A prosthetic finger needs an end segment in which its closing cord is tied. Measure from the end joint's pivot: x toward the tip, z out of the back.

- One rubber hinge enters, with a round end of 5.5 mm, 10 mm wide, centred at x 6, on a 2.2 mm web.
- The joint bends 45°; the neighbour's face takes half of that.
- The neighbour is 17.5 mm wide, from 6 mm above the pivot to 11.5 mm below.
- The 1 mm cord arrives through a 3 mm channel centred 5.2 mm under the pivot; taut, it lies 6 mm under. It can pull 230 N. Its knots measure 2.4 mm; they must stay off the gripping surface, and the cord must be replaceable.
- The finger ends 25 to 30 mm beyond the joint and is at most 21 mm wide, to clear the fingers beside it.
- From the back it should look like a fingertip.
- Fifty a year, in the wearer's size.

A knot on the pad would spoil the grip, so the cord makes a loop and the knot hides inside. A 3 mm channel leads to a chamber 5.4 mm across, 11 mm from the joint. There it forks into two 2 mm holes that come out 6 mm apart on the pad. The loop bears on the 4 mm of plastic between them and lies sunk in a 3 mm groove, clear of what is held.

The tip is printed upright in PLA. The chamber's roof slopes, so it needs no support where none could be removed.

The hinge snaps in sideways over a 0.5 mm lip, into a blind seat of 5.4 mm that squeezes its round end. A 22.5° bevel below takes this side's half of the bend.

The tip is 26.5 mm long and about 18 mm wide, and rounds off toward its end. A nail 12 mm wide is sunk 0.6 mm into the back.

The part in build123d (millimetres):

```python
"""Middle tip."""

import math
from collections import namedtuple
from build123d import *

GAP = 1.6  # between two segments, on the back
SEAT = 5.4
SEAT_LIP, SEAT_RAMP = 0.5, 1.2  # a bulb is pushed in sideways over this lip, whose square side then keeps it in
SPAN = 6  # from the pivot to the middle of a bulb
THROAT, MOUTH = 2.6, 4  # the seat's slot flares, so that the web bends over its whole length, and its cheeks keep it from kinking
FINGER_HINGE_WIDTH = 10
END_PLAY = 0.1  # at each end of a bulb
LEAD_IN = 0.4
CORD = 1
CHANNEL = 3
LOOP_HOLE = 2
FINGER_ARM = 5.2
KNOT_ROOM, KNOT_ROOF = 5.4, 1.6  # where the passage forks in a tip, and the height of its sloping roof, which needs no support
FORK_AT, LOOP_AT, LOOP_RISE = 0.42, 0.78, 3.6  # shares of a fingertip's length, and the loop's height over a line as far under the joint as the finger is deep
THUMB_FORK, THUMB_LOOP = (9.4, 0, -8.5), (20.3, 3, -5)
LOOP_HALF, LOOP_FACING = 3, (1, 0, -1)  # half the distance of the two holes in a tip, and the way their groove faces
Finger = namedtuple("Finger", "knuckle splay roll lengths neck widths deep recess back")
FINGERS = {
    "Index": Finger((7.5, -106.5, 43), 8.5, 0, (41.5, 27.5, 25.5), 17, (18.5, 17.5, 17, 17.5), 12.5, 20, 3.5),
    "Middle": Finger((-12.5, -99.5, 44), 9, 1.5, (45, 28.5, 26.5), 16, (17.5, 18, 17.5, 18), 12.5, 18, 2.8),
    "Ring": Finger((-32, -92.5, 39), 12.5, 3, (41.5, 27.5, 25), 14.5, (17.5, 17.5, 16.5, 17.5), 12, 17, 2.4),
    "Little": Finger((-50, -78.5, 29), 16.5, 11, (35.5, 21, 25), 13, (14.5, 15, 14, 14.5), 10.5, 14.5, 1.6),
}
FINGER_CURVE = (14, 14, 10)  # built into root, middle segment and tip
FINGER_BACK = 6.3  # from hinge to back
FINGER_RANGES = (45, 80, 45)  # the bevels on the palm side meet at these angles
ROUNDING = 0.42  # corner radius of the nail's outline, as a share of its width
FULLNESS = 0.92  # of a digit's section: 1 is nearly square
OVERRUN = 2  # a segment's skin runs this far past its pivots before its ends are cut
BACK_SWELL, PAD_SWELL = 0.3, 0.5  # the steps by which a finger swells and narrows along its length
TIP_NECK_TO = 0.25
TIP_BELLY = [(0.55, 0.5, -0.3, -0.2), (0.83, -0.5, -0.7, 1.5)]  # share of the length, and what is added to width, back and pad
TIP_NOSE = [(0.4, 0.55, 3, -5), (0, 0.11, -0.5, -2)]  # short of the end, share of the width, back, pad
RIM = 0.6  # radius round a segment's ends
NAIL_SHARE, NAIL_FROM = 0.66, 0.42  # a nail's width and its start, as shares of the tip; it runs out at the front
NAIL_DEPTH, NAIL_DOME, NAIL_FOLD = 0.6, 0.82, 20  # it is sunk and more strongly arched than the tip, between sloping folds
NAIL_EDGE = 1


def faired(rows, steps=3):
    """Sections on the cubic B-spline that the rows control, from the first row to the last."""
    first, last = ([2 * a - b for a, b in zip(*pair)] for pair in ((rows[0], rows[1]), (rows[-1], rows[-2])))
    net = [first, *rows, last]
    shares = [((1 - t) ** 3, 3 * t**3 - 6 * t**2 + 4, 3 * (t + t**2 - t**3) + 1, t**3) for t in (k / steps for k in range(steps))]
    return [[sum(s * v for s, v in zip(share, column)) / 6 for column in zip(*net[i : i + 4])] for i in range(len(rows) - 1) for share in shares] + [rows[-1]]


def section(points):
    """The flat face inside a closed B-spline."""
    with BuildLine() as outline:
        BSpline(points, range(len(points) + 1), 3, periodic=True)
    return Face(outline.wire())


def digit_skin(rows):
    """A smooth solid along x through rows of (x, width, back, pad)."""
    side = 3 / (2 + FULLNESS)
    corner = side * FULLNESS
    oval = [(-corner, -corner), (0, -side), (corner, -corner), (side, 0), (corner, corner), (0, side), (-corner, corner), (-side, 0)]
    with BuildPart() as skin:
        loft([section([(x, u * width / 2, (back + pad) / 2 + v * (back - pad) / 2) for u, v in oval]) for x, width, back, pad in faired(rows)])
    return skin.part


def tan(degrees):
    return math.tan(math.radians(degrees))


def point(frame, *xyz):
    return (frame * Pos(*xyz)).position


def joint_room(bevel, lean=0, size=30):
    """All that lies behind a segment's end: a face above the hinge, and under it a bevel that points at the pivot."""
    face = GAP / 2
    with BuildPart() as room:
        with BuildSketch(Plane.XZ):
            Polygon((-size, size), (-size, -size), (size * tan(bevel), -size), (face, -face / tan(bevel)), (face, MOUTH / 2 - LEAD_IN), (face + size * tan(lean), size), align=None)
        extrude(amount=size, both=True)
    return room.part


def side_seat(width, through=20):
    """A hinge slides into this from +y, over a lip, as far as its blind end."""
    end, radius = width / 2 + END_PLAY, SEAT / 2
    with BuildPart() as seat:
        with BuildSketch(Plane.XZ.offset(end)):
            Polygon((-GAP, MOUTH / 2), (-GAP, 0), (SPAN, 0), (SPAN, THROAT / 2), (SPAN - SEAT / 3, THROAT / 2), (0, MOUTH / 2), align=None)
            mirror(about=Plane.XZ)
        extrude(amount=-end - through)
        with BuildSketch():
            flank = [(0, -end), (radius, -end), (radius, end), (radius - SEAT_LIP, end), (radius, end + SEAT_RAMP), (radius, through), (0, through)]
            Polygon(*((SPAN - r, y) for r, y in reversed(flank)), align=None)
        revolve(axis=Axis((SPAN, 0, 0), (0, 1, 0)))
    return seat.part


def bore(start, end, diameter, past=0):
    """A straight passage, which runs on past both points."""
    along = (end - start).normalized()
    with BuildPart() as passage:
        with BuildSketch(Plane(start - along * past, z_dir=along)):
            Circle(diameter / 2)
        extrude(amount=(end - start).length + 2 * past)
    return passage.part


def chord(k):
    """From a segment's inner joint to its own centre line."""
    return Rot(0, FINGER_CURVE[k] / 2, 0)


def rims(segment):
    """The edges in which a segment's skin meets its ends."""
    skin = segment.faces().filter_by(GeomType.BSPLINE).edges()
    return [edge for edge in segment.faces().filter_by(GeomType.PLANE).edges() if edge in skin]


def cord_loop(digit):
    """In a tip: where the cord's passage forks, and the middle of the groove in the pad that joins its two holes."""
    if digit == "Thumb":
        return Vector(THUMB_FORK), Vector(THUMB_LOOP)
    length, deep = FINGERS[digit].lengths[2], FINGERS[digit].deep
    return Vector(FORK_AT * length, 0, -FINGER_ARM - CORD / 2), point(chord(2), LOOP_AT * length, 0, LOOP_RISE - deep)


def tip(skin, nail, bevel, hinge_width, arm, digit):
    """A last segment: one hinge, a sunk nail, and a passage that forks for the cord's loop."""
    fork, groove = cord_loop(digit)
    starts = [fork + Vector(0, side * LOOP_HALF / 2, 0) for side in (-1, 1)]
    holes = [groove + Vector(0, side * LOOP_HALF, 0) for side in (-1, 1)]
    with BuildPart() as segment:
        add(skin)
        add(joint_room(bevel), mode=Mode.SUBTRACT)
        fillet([edge for edge in rims(segment) if edge.center().X < fork.X], RIM)
        add(nail, mode=Mode.SUBTRACT)
        add(side_seat(hinge_width), mode=Mode.SUBTRACT)
        add(bore(Vector(0, 0, -arm), fork, CHANNEL), mode=Mode.SUBTRACT)
        with BuildSketch(Plane(fork, x_dir=fork - Vector(0, 0, -arm), z_dir=(0, 1, 0))):  # the knot's room
            Polygon((-KNOT_ROOM / 2, 0), (KNOT_ROOF, 0), (KNOT_ROOF, CHANNEL / 2), (0, KNOT_ROOM / 2), (-LEAD_IN, KNOT_ROOM / 2), (-KNOT_ROOM / 2, CORD), align=None)
        revolve(axis=Axis(fork, fork - Vector(0, 0, -arm)), mode=Mode.SUBTRACT)
        for start, hole in zip(starts, holes):
            add(bore(start, hole, LOOP_HOLE), mode=Mode.SUBTRACT)
        with BuildSketch(Plane(groove, x_dir=(0, 1, 0), z_dir=LOOP_FACING).offset(-CORD)):  # the loop lies sunk in the pad
            SlotCenterToCenter(2 * LOOP_HALF, CHANNEL)
        extrude(amount=2 * CHANNEL, mode=Mode.SUBTRACT)
    return segment.part


def nail_recess(rows, edge):
    """What is taken off a tip's back to leave the nail."""
    length, width = rows[-1][0], NAIL_SHARE * max(row[1] for row in rows)
    start, end = NAIL_FROM * length, length + width
    with BuildPart() as recess:
        with BuildSketch(Plane.XY.offset(edge)):
            with Locations(((start + end) / 2, 0)):
                RectangleRounded(end - start, width, ROUNDING * width)
        extrude(amount=width, taper=-NAIL_FOLD)
        add(digit_skin([(x, NAIL_DOME * across, back - NAIL_DEPTH, pad) for x, across, back, pad in rows]), mode=Mode.SUBTRACT)
    return recess.part


name = "Middle"

finger = FINGERS[name]
length, (inner, width), back, pad = finger.lengths[2], finger.widths[2:], FINGER_BACK - BACK_SWELL, 2 * PAD_SWELL - finger.deep
rows = [
    (-OVERRUN, inner, back, pad),
    (TIP_NECK_TO * length, inner, back, pad),
    *((share * length, width + wider, back + higher, pad + thinner) for share, wider, higher, thinner in TIP_BELLY),
    *((length - short, share * width, top, bottom) for short, share, top, bottom in TIP_NOSE),
]

result = tip(digit_skin(rows).moved(chord(2)), nail_recess(rows, NAIL_EDGE).moved(chord(2)), FINGER_RANGES[2] / 2, FINGER_HINGE_WIDTH, FINGER_ARM, name)
```
